Design the clockwise propeller of a heavy-lifting multirotor: 10 inch diameter, 5 inch pitch, turning clockwise seen from above.

Datum is the motor's seat, a flat face 14 mm across.
- The shaft is 4.97 mm for the first 7 mm above the seat, then threaded M5, and ends 19 mm above the seat. A washer 15 mm across and 1.2 thick and a lock nut 7.1 mm high must fit on it too.
- Half of them go on upright motors and half on inverted ones, always with the same side of the blades to the sky. The hub is therefore clamped either way up.
- Peak thrust is about 32 N and peak torque 0.64 N m.
- It strikes grass and grit, and is replaced often, so it must be cheap and alike from piece to piece.
- 2,000 a year, besides spares.

Twisted blades that are often replaced call for moulding. Glass-filled nylon is stiff enough to hold the pitch and tough enough for small knocks.

Three blades share the thrust at about 11 N each. They are widest, 23 mm along the section, a third of the way out. Bending grows toward the hub, so the thickness rises from 0.9 mm at the tip to 3.8 at the root.

The mould parts along the blade edges. Each edge therefore ends in a short land, 0.8 mm in front and 0.6 behind, as a knife edge would neither fill nor last. The hub tapers 0.7 degrees both ways from its parting line.

The hub is 16 mm across and 10 high, with flat ends that seat either way up. Six cores, 2.6 mm across and 7.5 deep, thin its walls against sink marks. They lie within 13.1 mm, so the seat or the washer covers them.

CAD program (build123d, mm):

```python
"""Propeller CW."""

import math
from build123d import *

UP = (Align.CENTER, Align.CENTER, Align.MIN)
BLADES, HUB_D, HUB_H, HUB_BORE, HUB_WAIST, DRAFT = 3, 16, 10, 5, 2.5, 0.7
CORE_D, CORE_DEPTH, CORE_PCD, CORES = 2.6, 7.5, 10.5, 6  # cored from below
LEAD_LAND, TRAIL_LAND, CAMBER = 0.8, 0.6, 0.04
CHORD_STEPS = ((0, 0), (0.12, 0.68), (0.35, 1), (0.65, 0.72), (1, 0))  # share of the chord, share of the thickness
BLADE = [  # radius, leading edge, trailing edge, height of the leading edge, drop to the trailing edge, thickness
    (5.5, 3.5, -3.5, 7, 3, 3.8), (12, 5.3, -5.3, 7.8, 4.2, 3.5), (20, 7, -7.6, 8.4, 6.2, 3.1), (30, 8.6, -10, 8.9, 8.3, 2.8),
    (42, 9.8, -11.4, 9.1, 9.2, 2.5), (55, 10.4, -11, 9.1, 7.9, 2.3), (70, 10.3, -9.4, 9, 5.9, 2), (85, 9.7, -7.6, 8.8, 4.2, 1.8),
    (100, 8.6, -5.8, 8.6, 2.9, 1.5), (112, 7.2, -4.4, 8.4, 2.1, 1.3), (120, 5.5, -3.6, 8.2, 1.5, 1.1), (124.5, 3.2, -3.2, 7.9, 1, 1), (127, 0, -3, 7.4, 0.5, 0.9)]


def turned(points):
    """A sketch for revolving about z, from (diameter, z) points."""
    with BuildSketch(Plane.XZ) as sketch:
        Polygon(*[(d / 2, z) for d, z in points], align=None)
    return sketch.sketch


def camber_line(row):
    """The middle of a blade section, from the leading to the trailing edge."""
    radius, lead, trail, height, drop, _ = row
    return [Vector(radius, lead + (trail - lead) * s, height - drop * s + 4 * CAMBER * (lead - trail) * s * (1 - s)) for s, _ in CHORD_STEPS]


def chord_curve(points):
    return Edge.make_spline(points, parameters=[s for s, _ in CHORD_STEPS])


def blade_section(row):
    """An aerofoil with a short land at each edge, where the mould parts."""
    lands = [LEAD_LAND + (TRAIL_LAND - LEAD_LAND) * s for s, _ in CHORD_STEPS]
    halves = [Vector(0, 0, (land + (row[5] - land) * full) / 2) for land, (_, full) in zip(lands, CHORD_STEPS)]
    back, face = ([p + h * side for p, h in zip(camber_line(row), halves)] for side in (1, -1))
    return Face(Wire([chord_curve(back), Edge.make_line(back[-1], face[-1]), chord_curve(face), Edge.make_line(face[0], back[0])]))


def make_propeller_ccw():
    lean = 2 * math.tan(math.radians(DRAFT))
    with BuildPart() as blade:
        loft([blade_section(row) for row in BLADE])
    with BuildPart() as part:
        revolve(turned([(HUB_BORE, 0), (HUB_D - lean * HUB_WAIST, 0), (HUB_D, HUB_WAIST), (HUB_D - lean * (HUB_H - HUB_WAIST), HUB_H), (HUB_BORE, HUB_H)]), Axis.Z)
        with PolarLocations(0, BLADES):
            add(blade.part)
        with PolarLocations(CORE_PCD / 2, CORES, 180 / CORES):
            Cone(CORE_D / 2, (CORE_D - lean * CORE_DEPTH) / 2, CORE_DEPTH, align=UP, mode=Mode.SUBTRACT)
    return part.part


with BuildPart() as part:
    mirror(make_propeller_ccw(), Plane.XZ)

result = part.part
```
